Four of the six arms on our multicopter have root blocks that are held from each plate separately. One design must serve all four.

Datum: hub axis for radii, arm axis for heights. The block stands between faces at +13 and −16 mm. Plate holes for M3 × 12 screws:

- above, through 6.6 mm: radius 46.5 on the centre line, and radius 99.5 at 10.5 and 19.5 mm to one side, which is the left on two arms and the right on the others;
- below, through 6 mm: radius 46.5 on the centre line, and 78 at ±9 mm.

Two 6 mm dowels stand at radius 46.5, ±8 mm. The removable 18 mm tube ends at radius 52, notched for a horizontal 4 mm pin at 56, with an M3 lock screw from below at 64. A key comes up through the lower plate at radius 94, 18.5 mm to the left on all four arms. Leads 3.2 mm thick run along both flanks, then inward beneath the block from radius 86, in the lowest 5 mm. Thrust is 61 N up at radius 670. Yearly need: 96.

One block serves both hands if it is tapped on both sides: five M3 holes on top, of which each arm uses three, and three below. The threads are 7 mm deep, and the screws reach 5.4 mm into the top and 6 mm into the bottom.

It is milled from 6061. The body is 26 mm wide, so the leads can lie against its flanks. From radius 90 it widens to 45 mm, to reach the outer screws and the key's position.

The tube slides into an 18.1 mm socket, 52 mm deep, stops on its floor and is set upright by the pin. The lower half of the mouth is cut free across and along one side, and ends 5 mm above the plate for the leads. An M3 × 16 screw from below pulls this jaw up into 8 mm of thread. Since the jaw touches neither plate, tightening it doesn't strain the hub. Upward thrust bears on the solid half above.

The dowels, 0.01 mm tight, take the arm's moment; the screws only hold the plates on.

The part in OpenSCAD (millimetres):

```openscad
// Arm holder. Block of a diagonal arm, tapped for either hand; its pinch screw goes in through the bottom plate, outside the leads.

$fn = 96;
eps = 0.01;

LEAD_IN = 0.5;
M3 = 3;
M3_CLEAR = 3.4;
TAP_DRILL = 2.5;
TAP_ROOM = 2;  // drilled beyond a blind thread
GAP_TOP = 13;
GAP_BOTTOM = -16;
HUB_GAP = GAP_TOP - GAP_BOTTOM;
ROOT_R = 46.5;
HOLDER_R = 99.5;
HOLDER_SCREWS = [10.5, 19.5];
BLOCK_END = 104;
BLOCK_SIDE = 13;
BLOCK_CORNER = 4.5;
BLOCK_EDGE = 1.5;
HOLDER_BACK = 40;
HOLDER_SIDE = 22.5;
HOLDER_FOOT = [78, 9];
HOLDER_PINCH = [94, 18.5];
// the jaw hangs clear of the plate, and the leads pass under it
FOOT_END = 86;
JAW_R = 90;
JAW_Z = -11;
SLIT = 1;
CLAMP_PLAY = 0.1;
HEAD_BORE = 6;
HEAD_DEPTH = 3.5;
M3_DEPTH = 7;
PIN_FIT = 0.01;
SHEAR_D = 6;
SHEAR_Y = 8;
TUBE_ROOT = 52;
CLOCK_R = 56;
CLOCK_D = 4;
LOCK_R = 64;
TUBE_D = 18;
CLAMP_BORE = TUBE_D + CLAMP_PLAY;  // drawn tube slides in until the slit is closed
HOLDER_TOPS = [[ROOT_R, 0], for (y = HOLDER_SCREWS, s = [1, -1]) [HOLDER_R, s * y]];
HOLDER_FEET = [[ROOT_R, 0], HOLDER_FOOT, [HOLDER_FOOT[0], -HOLDER_FOOT[1]]];
SHEAR_SEATS = [[ROOT_R, SHEAR_Y], [ROOT_R, -SHEAR_Y]];


// What drill and tap take out of a blind hole that runs down from z = 0.
module blind_thread(d, depth) {
    translate([0, 0, -depth])
        cylinder(d = d, h = depth + eps);
    translate([0, 0, -depth - TAP_ROOM])
        cylinder(d = TAP_DRILL, h = depth + TAP_ROOM + eps);
}

// Plan of the arm's block: a narrow stem that widens at the jaw.
module holder_sketch() {
    offset(r = -BLOCK_CORNER) offset(delta = BLOCK_CORNER) {
        hull() {
            for (s = [1, -1])
                translate([HOLDER_BACK + BLOCK_EDGE, s * (BLOCK_SIDE - BLOCK_EDGE)])
                    circle(BLOCK_EDGE);
            translate([JAW_R, -BLOCK_SIDE])
                square([1, 2 * BLOCK_SIDE]);
        }
        hull() {
            for (s = [1, -1])
                translate([BLOCK_END - BLOCK_EDGE, s * (HOLDER_SIDE - BLOCK_EDGE)])
                    circle(BLOCK_EDGE);
            translate([JAW_R, -HOLDER_SIDE])
                square([1, 2 * HOLDER_SIDE]);
        }
    }
}

// Socket of the tube, with a lead-in at its mouth.
module tube_bore() {
    translate([TUBE_ROOT, 0, 0]) rotate([0, 90, 0])
        cylinder(d = CLAMP_BORE, h = BLOCK_END - TUBE_ROOT + eps);
    translate([BLOCK_END - LEAD_IN, 0, 0]) rotate([0, 90, 0])
        cylinder(r1 = CLAMP_BORE / 2, r2 = CLAMP_BORE / 2 + LEAD_IN + eps, h = LEAD_IN + eps);
}

// Pinch screw, from its head at z = 0 upwards.
module pinch_hole() {
    translate([0, 0, -eps]) {
        cylinder(d = HEAD_BORE, h = HEAD_DEPTH + eps);
        cylinder(d = M3_CLEAR, h = abs(JAW_Z) + eps);
        cylinder(d = M3, h = GAP_TOP - JAW_Z + 2 * eps);
    }
}

// Along x from the hub's axis. The tube stops on the socket's floor, astride a cross pin that sets its rotor upright.
// The lower half of the mouth is cut free as a jaw, so that its pinch screw closes it without bending the plates.
module arm_block() {
    wide = 4 * HOLDER_SIDE;
    difference() {
        translate([0, 0, GAP_BOTTOM])
            linear_extrude(HUB_GAP) holder_sketch();

        translate([FOOT_END, -wide / 2, JAW_Z - HUB_GAP])
            cube([BLOCK_END, wide, HUB_GAP]);

        tube_bore();

        translate([FOOT_END, -wide / 2, SLIT / 2 - HUB_GAP])
            cube([JAW_R - FOOT_END, wide, HUB_GAP]);
        translate([FOOT_END, 0, -SLIT / 2])
            cube([BLOCK_END, wide, SLIT]);

        translate([HOLDER_PINCH[0], HOLDER_PINCH[1], JAW_Z])
            pinch_hole();

        for (p = SHEAR_SEATS)
            translate([p[0], p[1], GAP_BOTTOM - eps])
                cylinder(d = SHEAR_D - PIN_FIT, h = HUB_GAP + 2 * eps);

        translate([CLOCK_R, 0, 0]) rotate([90, 0, 0])
            cylinder(d = CLOCK_D - PIN_FIT, h = wide, center = true);

        translate([LOCK_R, 0, -HUB_GAP])
            cylinder(d = M3, h = HUB_GAP);
    }
}

difference() {
    arm_block();
    for (p = HOLDER_TOPS)
        translate([p[0], p[1], GAP_TOP])
            blind_thread(M3, M3_DEPTH);
    for (p = HOLDER_FEET)
        translate([p[0], p[1], GAP_BOTTOM]) rotate([180, 0, 0])
            blind_thread(M3, M3_DEPTH);
}
```
